In an air gripper, a hardened, ground rod of 15.96 mm slides 17.6 mm through the cylinder's floor, and this part guides and seals it. With z 0 at the low-pressure side, its seat in the aluminium housing is a 21 H7 bore from z 0 to 9.5, in a boss 25 mm wide. The piston comes down on it at z 11 with up to 2.1 kN, and nothing else guides the piston. Up to 8 bar acts from above. When one finger stalls alone, the rod presses sideways on one end with about 3.5 kN. It must be renewable, and 1,500 are needed a year.

Side load, sliding and a seal meet in 11 mm of length. Phosphor bronze runs well on a ground rod with grease, and turning cuts seat, bore and seal groove in one chucking, so they share an axis.

The outside is 21.03 mm, a light press that closes the bore by about 0.01 mm. From 16 mm that leaves some 0.03 mm of play on the rod.

The groove, 19.3 mm across and 2.65 wide, takes a 16 x 2 O-ring in the middle. That leaves a land of 3.9 mm at each end, and 3,500 / (16 x 3.9) = 56 MPa on the worse one. It is a high figure for a sliding pair, so wear needs a test.

A flange of 24 x 1.5 mm rests on the boss. Air and piston both push it home, and the piston stops on it. A light press alone can let air past the outside, so the bush goes in with retaining compound, which makes the seat airtight. It is a grade of medium strength, so that a worn bush can be pressed out from the low-pressure side without heat.

The part in CadQuery (millimetres):

```python
"""Rod bush."""

import cadquery as cq

LEAD_IN = 0.3
BUSH_D, BUSH_L, BUSH_PRESS, FLANGE_D, FLANGE_T = 21, 11, 0.03, 24, 1.5  # in a seat 21 H7
ROD_BORE_D = 16
ROD_GROOVE_D, ROD_GROOVE_W = 19.3, 2.65  # for an O-ring 16 x 2

flange = cq.Workplane("XY", origin=(0, 0, BUSH_L - FLANGE_T)).circle(FLANGE_D / 2).extrude(FLANGE_T)
groove = (
    cq.Workplane("XY", origin=(0, 0, BUSH_L / 2))
    .circle(ROD_GROOVE_D / 2)
    .extrude(ROD_GROOVE_W / 2, both=True)
)

result = (
    cq.Workplane("XY")
    .circle((BUSH_D + BUSH_PRESS) / 2)
    .extrude(BUSH_L)
    .union(flange)
    .faces(">Z")
    .workplane(origin=(0, 0, BUSH_L))
    .hole(ROD_BORE_D)
    .faces("<Z or >Z")
    .edges()
    .chamfer(LEAD_IN)
    .cut(groove)
)
```
